This housing holds the live parts of a flush light switch; depths are from the back of its steel frame, other sizes from the box centre. It passes a 55 mm round mouth, may reach 30 mm deep, and is held to the 1.52 mm frame, whose window ends 18.7 mm to each side over a height of 14.8 mm. Brass arches, 17 mm high, stand 25.8 mm deep in three corners, 4.8 to 16.8 mm sideways and 5.84 to 17.76 mm up or down; each takes two 1.5 to 2.5 mm² wires, 8.2 mm apart, along a face at 17 mm, and a release key with a 1.7 × 3 mm stem at 15.35 mm, pushed with 50 N. In each arch the 4.7 mm loop of a leaf spring lies on the floor. The 0.76 mm brass leaves its corner at the inner edge, and one strip runs on into the swinging contact bar's cradle, 2.4 mm wide, which stands on the floor at mid-width with its far upright 5.84 to 6.6 mm below the centre. A cover with four 3 mm lugs at ±11.5 mm, catching 1.4 mm deep, closes it and holds the arches down, and 4.2 mm eyelets at ±17.75 mm reach back 1.6 mm, their screws 2.6 mm; 200,000 a year.

The arches need 33.6 × 35.5 mm, so the outside becomes 37 × 39.5 mm with 1.3 mm walls. With 2 mm corners that is 52.5 mm across, which passes the mouth. A 1.6 mm floor ends it 27.4 mm deep.

It is moulded in flame-retardant polycarbonate, which insulates and still bends in a clip. The chambers open forward and narrow toward the floor, so the draft itself gives the arches a light press fit. Their inner leg, which alone reaches the floor, bites 0.04 mm into two walls; the outer leg ends 5.7 mm up and has 0.02 mm of play to the other two. That leaves a press of 0.02 mm each way, which only has to keep the arches in place until the cover holds them down.

Each terminal has two funnels. They take the insulation at 4.4 mm, stop it, and lead the bare end through a 2.2 mm hole whose edge lines up with the brass. The key's slot lies between them.

Two clips, 14 mm wide, are freed by slits 6 mm deep and overlap the frame by 0.8 mm. Their sloped catching faces wedge the base tight against the steel. Windows take the cover's lugs, and notches in the rim clear the eyelets and screws.

CAD program (CadQuery, mm):

```python
"""Base."""

from math import cos, radians, tan
import cadquery as cq

DRAFT = 0.6
RIB = 1.2
BARB, LAND, RAMP = 0.6, 0.5, 0.2  # a catching face that slopes by RAMP wedges tight and still locks
SEAT_PLAY, PLAY, METAL_PLAY = 0.1, 0.15, 0.2  # on each side: in small seats, in guides, and against stamped pieces
TIGHT = 0.04  # on each side, where a strip is pressed in or a catch wedges
MOUNT_T = 1.52
BASE_L, BASE_W, BASE_R, BASE_WALL, INNER_WALL, FLOOR_Z, FLOOR_T = 37, 39.5, 2, 1.3, 1.5, -25.8, 1.6
CLIP_W, CLIP_ROOT, CLIP_H, CLIP_BARB, LUG_W, LUG_H, LUG_PITCH = 14, 6, 4.5, 0.8, 3, 1.3, 23
COVER_Z, COVER_T, POCKET_D, POCKET_Z = -1.2, 1.5, 6, -3.4
LIP_Z = COVER_Z - COVER_T
STRIP_T = 0.76
BEND_R = 1
CRADLE_W = 2.4
SOCKET_H = 8
ARCH_X, ARCH_W, ARCH_Y, ARCH_SPAN, ARCH_H = 10.8, 12, 6.6, 10.4, 17
LEAF_T = 0.46
LEAF_R = 1.9
LEAF_ANGLE = 20
WIRE_X, WIRE_HOLE, FUNNEL_D, FUNNEL_Z, BLOCK_H = 4.1, 2.2, 4.4, 3.5, 5.5  # for H07V-U of 1.5 to 2.5 mm2, stripped 10 to 12
RELEASE_T = 3
STEM_W = 1.7
LOOP_R = LEAF_R + LEAF_T
CLAMP_Y = ARCH_Y + ARCH_SPAN
ARCH_FROM, ARCH_END = ARCH_Y - STRIP_T, CLAMP_Y + STRIP_T
RELEASE_Y = CLAMP_Y - PLAY - RELEASE_T / 2
CORNERS = [
    cq.Location((0, 0, 0), (0, 0, 1), turn) * cq.Location((side * ARCH_X, 0, FLOOR_Z))
    for side in (1, -1)
    for turn in (0, 180)
]
TERMINALS = CORNERS[:3]


def flare(height):
    """What the draft adds on each side over a height."""
    return height * tan(radians(DRAFT))


def rounded(length, width, radius):
    return cq.Sketch().rect(length, width).vertices().fillet(radius)


def funnel_block():
    """Takes two wires' insulation and stops it, and leads their bare ends along the strip; its slope holds the leaf's loop."""
    foot = ARCH_Y + LOOP_R + (LOOP_R + 2 * METAL_PLAY) / cos(radians(LEAF_ANGLE)) - LOOP_R * tan(radians(LEAF_ANGLE))
    return (
        cq.Workplane("YZ")
        .polyline([
            (foot, 0),
            (ARCH_END + LAND, 0),
            (ARCH_END + LAND, BLOCK_H),
            (foot + BLOCK_H * tan(radians(LEAF_ANGLE)), BLOCK_H),
        ])
        .close()
        .extrude(ARCH_W / 2 + LAND, both=True)
    )


def terminal_ports():
    """Two funnels, and between them the slot of the release button."""
    funnel = (
        cq.Workplane("XZ", origin=(WIRE_X, CLAMP_Y - WIRE_HOLE / 2, 0))
        .polyline([
            (0, -FLOOR_T),
            (FUNNEL_D / 2 + flare(FUNNEL_Z + FLOOR_T), -FLOOR_T),
            (FUNNEL_D / 2, FUNNEL_Z),
            (WIRE_HOLE / 2, BLOCK_H - LAND),
            (WIRE_HOLE / 2, BLOCK_H),
            (0, BLOCK_H),
        ])
        .close()
        .revolve(360, (0, 0, 0), (0, 1, 0))
    )
    slot_h = BLOCK_H + FLOOR_T
    slot = (
        cq.Workplane("XY", origin=(0, RELEASE_Y, -FLOOR_T))
        .rect(STEM_W + 2 * SEAT_PLAY + 2 * flare(slot_h), RELEASE_T + 2 * PLAY + 2 * flare(slot_h))
        .extrude(slot_h, taper=DRAFT)
    )
    return slot.union(funnel).union(funnel.mirror("YZ"))


room_l, room_w = 2 * (ARCH_X - TIGHT) + ARCH_W, 2 * (ARCH_END - TIGHT)
side, front, gate = ARCH_X - ARCH_W / 2 + TIGHT, ARCH_FROM + TIGHT, STRIP_T + BEND_R

base = (
    cq.Workplane("XY")
    .placeSketch(rounded(BASE_L, BASE_W, BASE_R))
    .extrude(FLOOR_Z - FLOOR_T, taper=DRAFT)
)
cavity = (
    cq.Workplane("XY")
    .placeSketch(rounded(BASE_L - 2 * BASE_WALL, BASE_W - 2 * BASE_WALL, BASE_R - BASE_WALL))
    .extrude(FLOOR_Z + ARCH_H, taper=DRAFT)
)
room = (
    cq.Workplane("XY", origin=(0, 0, FLOOR_Z))
    .rect(room_l, room_w)
    .workplane(offset=ARCH_H)
    .rect(room_l + 2 * flare(ARCH_H), room_w + 2 * flare(ARCH_H))
    .loft(ruled=True)
)
base = base.cut(cavity).cut(room)

# Two walls shut off each corner; the chambers narrow toward the floor, where the strips are a press fit
front_l, side_l = ARCH_W - gate + LAND, ARCH_END - front - RIB + LAND
front_walls = (
    cq.Workplane("XY", origin=(0, 0, FLOOR_Z))
    .rarray(2 * (side + gate) + front_l, 2 * front - INNER_WALL, 2, 2)
    .rect(front_l, INNER_WALL)
    .extrude(ARCH_H, taper=DRAFT)
)
side_walls = (
    cq.Workplane("XY", origin=(0, 0, FLOOR_Z))
    .rarray(2 * side - INNER_WALL, 2 * (front + RIB) + side_l, 2, 2)
    .rect(INNER_WALL, side_l)
    .extrude(ARCH_H, taper=DRAFT)
)
base = base.union(front_walls).union(side_walls)

# Two ribs grip the cradle's far upright, out of the bar's way
ribs = (
    cq.Workplane("XY", origin=(0, -ARCH_FROM - CRADLE_W / 2, FLOOR_Z))
    .rarray(CRADLE_W + RIB - 2 * TIGHT, 1, 2, 1)
    .rect(RIB, CRADLE_W)
    .extrude(SOCKET_H, taper=DRAFT)
)
base = base.union(ribs)

block, ports = funnel_block().val(), terminal_ports().val()
for terminal in TERMINALS:
    base = base.union(cq.Workplane(obj=block.moved(terminal)))
    base = base.cut(cq.Workplane(obj=ports.moved(terminal)))

# Two clips that draw it against the mounting plate, the slits that free them, and windows for the cover's lugs
barb, catch = CLIP_BARB + METAL_PLAY, MOUNT_T - TIGHT + CLIP_BARB * RAMP
clip = (
    cq.Workplane("XZ", origin=(BASE_L / 2, 0, 0))
    .polyline([
        (-BASE_WALL, 0),
        (0, 0),
        (0, catch - barb * RAMP),
        (barb, catch),
        (barb, catch + LAND),
        (-PLAY, CLIP_H),
        (PLAY - BASE_WALL, CLIP_H),
    ])
    .close()
    .extrude(CLIP_W / 2, both=True)
)
slits = (
    cq.Workplane("YZ")
    .rarray(CLIP_W + RIB, 1, 2, 1)
    .slot2D(2 * CLIP_ROOT, RIB, 90)
    .extrude(BASE_L, both=True)
)
window_top = LIP_Z + LUG_H + (BARB - PLAY) * RAMP - TIGHT
windows = (
    cq.Workplane("YZ", origin=(0, 0, window_top - COVER_T / 2))
    .rarray(LUG_PITCH, 1, 2, 1)
    .rect(LUG_W + 2 * PLAY, COVER_T)
    .extrude(BASE_L, both=True)
)
base = base.union(clip).union(clip.mirror("YZ")).cut(slits).cut(windows)

# Room for the front screws
base = base.cut(cq.Workplane("XY").box(POCKET_D, 2 * BASE_W, -2 * POCKET_Z))

result = base
```
